The carriage takes a small mill's head sideways and holds its upright slide. From its drive screw's axis, at mid-width: 16 mm rods lie 75 above and below, with bushes of 20 body and 25 flange. Two upright 12 mm rods stand 40 ahead, at x ±37.5, ending 95.5 above and below, on M5 screws. Between them on top sits their drive (21.8 spigot, four M3 on a 31 square), pushing with up to 300 N, and an M5 sensor at x 26.5, 30 ahead. The sideways nut's bracket bears 17 ahead, on M4 studs at x 9.5, 13 up and down. A fixed 20 mm barrel on the screw's axis enters 17 from the left. A cable clip needs M4 on the right, 29 behind and 30 up. The tool block's M4 screws, at x ±14.5, must be reachable from behind; the upright slide carries the lower pair from 2 to 75 below, and the upper pair from 41 above to 32 below. Walls are 346 apart, with a 14 mm stop on the left, 17.5 behind the lower rod; 200 of stroke is needed. Chips fall on it; 200 a year.

Two crossed slides have to meet in one stiff piece. I fold it from 2 mm 304: an upright web, flanges forward for the upright rods, and cheeks backward for the bushes. At 200 a year this beats milling a block 195 high that would be mostly air.

It is 106 wide, which spreads the bushes and still leaves 224 of stroke. The top flange is the most loaded: 300 N acts 21 ahead of the web. Even without help from the rods, 300 × 21 / (98 × 2² / 6) gives about 100 MPa at the bend, half of what 304 bears.

The bushes' seats begin only 5 from a bend, where folding would pull them oval. Windows 27 wide cut the bend away there, and the seats are reamed in line afterwards. The drive's two rear M3 holes begin only 1.8 from the top flange's bend, too near to be cut in the flat, so I leave them out of the blank and have them drilled 3.4 from above after folding, through a jig pinned in the two front ones. Holes of 22 in the cheeks let the barrel in. Two 9 mm holes in the web, 27 below the axis, let a key reach the tool block's screws as the slide passes. A lug on the right cheek holds the cable clip.

CAD program (build123d, mm):

```python
"""X carriage. Flanges forward for the Z rods, cheeks backward for the bushes; the origin is the middle of the web's front, 19 ahead of the drive screw's axis."""

from build123d import *

T = 2  # stainless sheet
BEND_R = 2  # inside radius
BEND = BEND_R + T  # from an outer face to where the flat begins
CORNER_R = 3.5
CLEAR = {3: 3.4, 4: 4.5, 5: 5.5, 6: 6.6}  # clearance holes
ROD_D = 16
ROD_SCREW = 6
Z_ROD_SCREW = 5
ROD_HOLE = {d: {-1: d + 0.1, 1: CLEAR[d]} for d in (ROD_SCREW, Z_ROD_SCREW)}  # close holes locate the left upright rod; the slide sets the right one in wide ones
X_ROD_PITCH = 150
Z_ROD_PITCH = 75
BUSH_WALL = 2
BUSH_D = ROD_D + 2 * BUSH_WALL
WINDOW_W = 27
WINDOW_H = 5.2
ROD_BEHIND = 19  # 16 mm rods and drive screw from the web's front
NEMA_PITCH = 31
NEMA_PILOT = 22
NEMA_HOLES = [(i * NEMA_PITCH / 2, k * NEMA_PITCH / 2) for i in (-1, 1) for k in (-1, 1)]
PILOT_HOLE = NEMA_PILOT + 0.2
BARREL_D = 20
BARREL_HOLE = BARREL_D + 2
X_NUT_AT = -5
STUD_BACK = 14.5
STUD_PITCH = 26
SENSOR_D = 5
CARRIAGE_W, X_CARRIAGE_H, X_TOP_FLANGE, X_LOW_FLANGE, X_CHEEK = 106, 195, 42, 33, 42
Z_AHEAD = 21  # Z rods and screw from the web
Z_SENSOR_X = 26.5
Z_SENSOR_AHEAD = 11
KEY_HOLE, KEY_BELOW = 9, 27  # the tool block's screws come out through the web, each pair when the slide brings it level with these holes
BLOCK_SCREW_X = 14.5
LUG_BEHIND, LUG_UP, LUG_W = 48, 30, 14  # to a clip on a lug of the right cheek, which keeps the loop 14 behind the cheek's edge
X, Y, Z = Vector(1, 0, 0), Vector(0, 1, 0), Vector(0, 0, 1)


def at(point, z=Z, x=None):
    """A place whose own z points along z."""
    return Location(Plane(origin=point, x_dir=x or (Y if abs(z.X) > 0.9 else X), z_dir=z))


def folded(points, t=T, r=BEND_R):
    """The section of a sheet that runs through the points, with the metal on its left and a radius at each corner."""
    face = [Vector(p) for p in points]
    ways = [(b - a).normalized() for a, b in zip(face, face[1:])]
    lefts = [Z.cross(way) for way in ways]
    back = [p + (a + b) * (t / (1 + a.dot(b))) for p, a, b in zip(face, lefts[:1] + lefts, lefts + lefts[-1:])]
    with BuildSketch() as section:
        Polygon(*face, *back[::-1], align=None)
        for k in range(1, len(face) - 1):
            inner, outer = (back[k], face[k]) if ways[k - 1].cross(ways[k]).Z > 0 else (face[k], back[k])
            fillet(section.vertices().sort_by_distance(inner)[0], r)
            fillet(section.vertices().sort_by_distance(outer)[0], r + t)
    return section.sketch


def window(width):
    """What a window takes out of a bend: x runs along the outer corner, y into the flange, z into the web."""
    with BuildPart() as cut:
        Box(width, BEND, WINDOW_H, align=(Align.CENTER, Align.MIN, Align.MIN))
    return cut.part


def corner(point, into_flange, into_web):
    return at(point, into_web, into_flange.cross(into_web))


def stepper_holes():
    with BuildSketch() as holes:
        Circle(PILOT_HOLE / 2)
        with Locations(*NEMA_HOLES):
            Circle(CLEAR[3] / 2)
    return holes.sketch


w, h = CARRIAGE_W / 2, X_CARRIAGE_H / 2
with BuildPart() as carriage:
    with BuildSketch(Plane.YZ):
        add(folded([(-X_LOW_FLANGE, -h), (T, -h), (T, h), (-X_TOP_FLANGE, h)]))
    extrude(amount=w - BEND, both=True)
    for level, flange in ((-h, X_LOW_FLANGE), (h - T, X_TOP_FLANGE)):
        with BuildSketch(Plane((0, -BEND_R, level))) as wide:
            Rectangle(CARRIAGE_W, flange - BEND_R, align=(Align.CENTER, Align.MAX))
            fillet(wide.vertices().group_by(Axis.Y)[0], T)
        extrude(amount=T)
    with BuildSketch():
        add(folded([(-w, X_CHEEK), (-w, 0), (w, 0), (w, X_CHEEK)]))
    extrude(amount=h - BEND, both=True)
    fillet(carriage.edges().filter_by(Axis.X).group_by(Axis.Y)[-1], CORNER_R)
    with Locations(*[corner((s * w, 0, k * X_ROD_PITCH / 2), Y, -X * s) for s in (-1, 1) for k in (-1, 1)]):
        add(window(WINDOW_W), mode=Mode.SUBTRACT)
    with BuildSketch(Plane.YZ):
        with Locations((ROD_BEHIND, 0)):
            Circle(BARREL_HOLE / 2)
            with GridLocations(0, X_ROD_PITCH, 1, 2):
                Circle(BUSH_D / 2)
    extrude(amount=w, both=True, mode=Mode.SUBTRACT)
    with BuildSketch(Plane.YZ.offset(w)):
        with Locations((LUG_BEHIND, LUG_UP)):
            RectangleRounded(LUG_W, LUG_W, CORNER_R)
            Rectangle(LUG_W, LUG_W, align=(Align.MAX, Align.CENTER))
            Circle(4 / 2, mode=Mode.SUBTRACT)
    extrude(amount=-T)
    with BuildSketch(Plane((0, -Z_AHEAD, 0))):
        for side, hole in ROD_HOLE[Z_ROD_SCREW].items():
            with Locations((side * Z_ROD_PITCH / 2, 0)):
                Circle(hole / 2)
    extrude(amount=h, both=True, mode=Mode.SUBTRACT)
    with BuildSketch(Plane((0, -Z_AHEAD, h))):
        add(stepper_holes())  # the two rear M3 holes begin 1.8 from the bend: leave them out of the flat blank, and drill them 3.4 after folding
        with Locations((Z_SENSOR_X, Z_AHEAD - Z_SENSOR_AHEAD)):
            Circle(CLEAR[SENSOR_D] / 2)
    extrude(amount=-T, mode=Mode.SUBTRACT)
    with Locations(*[at((X_NUT_AT + STUD_BACK, 0, s * STUD_PITCH / 2), -Y) for s in (-1, 1)]):
        Hole(4 / 2, T)
    with Locations(*[at((s * BLOCK_SCREW_X, 0, -KEY_BELOW), -Y) for s in (-1, 1)]):
        Hole(KEY_HOLE / 2, T)

result = carriage.part
```
